- A pile of slip sheets, 900 x 1070 mm and 2 mm thick each, is pushed by hand into one corner of a magazine. This piece sets where that corner lies.
- Datum: the outer corner of an upright steel angle post with 100 mm legs of 3 mm sheet and a 3 mm inside radius. x runs along one leg, y along the other, both inward.
- The pile's corner must lie at x 60, y 122, with its edges parallel to the legs.
- The pallet below has its top at 150 mm. Above, a gripping head comes down to 210 mm over the floor.
- Suction cups, 40 mm across, come down to the pallet's top at (120, 182) and (207, 132).
- Load: hand pushes on the pile. Quantity 30 a year.

The pile only has to be located at its corner, by its lowest sheets. One flat piece with a notch does that, cut from 25 mm S235 plate and welded into the post. Two separate stops would each have to be set square.

The notch has its corner at (60, 122). One edge runs 90 mm along the sheet, the other 60 mm. That is enough to square the pile, and the cups still pass: the nearer one stays 40 mm from the notch's edges, and the other 38 mm from the plate's end.

The plate lies 1 mm above the pallet, so a pallet of true height slides in below it. Its top is then at 176 mm, 34 mm under the lowered head. The 25 mm edge catches about twelve sheets.

Where it meets the post, a 6 mm bevel clears the inside radius. A 60 mm hole takes out metal that carries little.

The model, in CadQuery:

```python
"""Sheet stop. The origin is the post's outer corner, with the plate's underside on z = 0; the brief's x runs toward -x here. POST_X and POST_Y place that corner from the pile's centre."""

import cadquery as cq

SHEET = 3  # thickness and inside bend radius of the post
SLIP_W = 900
SLIP_L = 1070
POST_LEG = 100
POST_X = 510
POST_Y = -657
SHEET_STOP_T = 25
SHEET_STOP_LEGS = (90, 60)


def pierce(sketch, points, d):
    """Round holes in the open sketch."""
    return sketch.pushPoints(points).circle(d / 2)


x, y, (along, across) = SLIP_W / 2 - POST_X, -SLIP_L / 2 - POST_Y, SHEET_STOP_LEGS
post = [(-POST_LEG, SHEET), (-3 * SHEET, SHEET), (-SHEET, 3 * SHEET), (-SHEET, POST_LEG)]
stop = cq.Workplane("XY").polyline(
    post + [(x + 10, y + across), (x, y + across), (x, y), (x - along, y), (x - along, y - 10)]
).close()
stop = pierce(stop, [(x - 5, y / 2)], 60).extrude(SHEET_STOP_T)

result = stop
```
